Roof rails on a small carrier stand on posts, and the roof under them is only 1.2 mm steel. The posts' load has to be spread from below.
- Each rail has two posts, 16 mm across and tapped M6, 488 mm apart. Their screws come up from inside the roof.
- Take the rear post as the datum. The rail's front end passes through the roof in a 20.4 mm hole, 635 mm ahead. Its rear end passes through a slot whose near edge is 178 mm behind.
- The roof's side flange hangs 21.8 mm outboard of the rail's line.
- Load: 200 N down on any one post.
- Goods are stowed below, so it must stay thin.
- 400 a year.

A post that stands on 1.2 mm sheet would dent it, so I weld a flat strip of 3 mm S235 under the roof. Width for width it is (3 / 1.2)³, nearly 16 times as stiff as the sheet, and it takes only 3 mm from the hold.

One strip serves both posts. It is 760 long, from 148 mm behind the rear post to 124 mm ahead of the front one, and so keeps 30 and 13 mm clear of the openings for the rail's ends. At 30 wide it leaves 6.8 mm to the side flange, room for the weld.

Laser cutting makes the whole piece: two 6.6 mm clearance holes for the M6 screws, and corners rounded to 3 mm.

CAD program (CadQuery, mm):

```python
"""Rail doubler."""

import cadquery as cq

ROOF_RAIL = [(-156, 1034), (-133, 1074), (96, 1074), (158, 1120), (634, 1120), (673, 1081), (673, 1032)]
POSTS = {"Short rail post": (38, ROOF_RAIL[1][1]), "Tall rail post": (526, ROOF_RAIL[3][1])}
DOUBLER_X, DOUBLER_W, DOUBLER_T = (-110, 650), 30, 3  # under each rail
CLEAR = {3: 3.4, 4: 4.5, 5: 5.5, 6: 6.6, 8: 9, 10: 11}  # clearance holes


def make_rail_doubler():
    """Spreads the posts' load into the thin roof. x runs forward from 38 behind the rear post, y = 0 is the rail's line, and the top face meets the roof."""
    return (
        cq.Workplane("XY")
        .moveTo(sum(DOUBLER_X) / 2, 0)
        .rect(DOUBLER_X[1] - DOUBLER_X[0], DOUBLER_W)
        .extrude(DOUBLER_T)
        .edges("|Z")
        .fillet(3)
        .faces(">Z")
        .workplane(origin=(0, 0, 0))
        .pushPoints([(x, 0) for x, _ in POSTS.values()])
        .hole(CLEAR[6])
    )


result = make_rail_doubler()
```
